This is the base of a welded upright that carries one end of a router's gantry, and it must come off its saddle and return to the same place. With x outward from the rail and y along it, the saddle below is 300 mm long and reaches from x = -54 to 85; the upright's 10 mm front and rear walls stand with inner faces at y = ±100, its inner wall at x = -20 to -12, and its drive wall has its inner face at x = 98.5. From x = 86 outward the front, rear and drive walls also hang down past the saddle, up to 108 mm below its top. On one upright an oiler hangs on the rear wall, from x = 20 to 140 and 60 mm out, 35 mm above the saddle. An M12 proximity switch with an 18 mm nut rises through the saddle at x = 32, at y = 55 in one upright and y = -55 in the other, beside a pinion and its housing; each upright passes on about 1.6 kN of weight and 0.7 kN of cutting force, and 400 bases are needed a year.

Welding four walls to a plate warps it, yet this face decides whether the gantry stands square. So the base is 15 mm S235 plate, laser-cut, then milled to 14.5 mm, drilled and reamed after welding. A grinding wheel can't get between the walls that hang below this face; an end mill with 110 mm of reach can.

It is 300 mm long, 40 mm beyond the walls at each end. Four 11 mm holes for M10 screws lie there, at y = ±132, where a key reaches them from above. On the upright with the oiler, that comes off first: it hangs 10.5 mm over the head of the rear screw at x = 64. Two 8 mm dowel holes on the same lines, 264 mm apart, bring the upright back to its place.

An opening 144 mm wide starts at x = 15 and runs out through the outer edge. It clears the switch, in either place, by 17 mm from its axis and leaves the pinion free. What remains beside it are two tongues, which reach x = 98.5 and meet the drive wall.

CAD program (FreeCAD, mm):

```python
"""Sole."""

import FreeCAD as App
import Part
from FreeCAD import Vector


def both(size):
    return (-size, size)


CLEAR = {3: 3.4, 4: 4.5, 5: 5.5, 6: 6.6, 8: 9, 10: 11}  # ISO 273, medium
DOWEL = 8
PAD_T = 11.5
RACK = 20
Y_RACK_X = 48
PINION_Z = -62
SOLE_X = (-27, 85)
SADDLE_L = 300
GROUND_T = 14.5  # plate of 15, milled to this after welding
SOLE_BOLTS, SOLE_DOWELS = [(x, y) for x in (0, 64) for y in both(132)], [(36, y) for y in both(132)]
Y_SWITCH = (Y_RACK_X - (RACK + PAD_T) / 2, 55)
CHEEK_GAP = 200
CHEEK_OUT = 190
Y_DRIVE_X = Y_RACK_X - PINION_Z


def block(x, y, z):
    return Part.makeBox(x[1] - x[0], y[1] - y[0], z[1] - z[0], Vector(x[0], y[0], z[0]))


def drill(points, d, depth):
    """Upright cylinders to cut as holes, standing on z = 0."""
    return [Part.makeCylinder(d / 2, depth, Vector(x, y, 0)) for x, y in points]


def oblong(x, y, z, radius):
    """A block with rounded upright edges."""
    box = block(x, y, z)
    upright = [e for e in box.Edges if e.BoundBox.ZLength > (z[1] - z[0]) / 2]
    return box.makeFillet(radius, upright)


part = block(SOLE_X, both(SADDLE_L / 2), (0, GROUND_T))
part = part.fuse(block((0, Y_DRIVE_X - PAD_T), both(CHEEK_GAP / 2), (0, GROUND_T))).removeSplitter()
part = part.cut(oblong((Y_SWITCH[0] - 17, CHEEK_OUT), both(Y_SWITCH[1] + 17), (0, GROUND_T), 12))
part = part.cut(drill(SOLE_BOLTS, CLEAR[10], GROUND_T))
part = part.cut(drill(SOLE_DOWELS, DOWEL, GROUND_T))

result = part.removeSplitter()
Part.show(result)
```
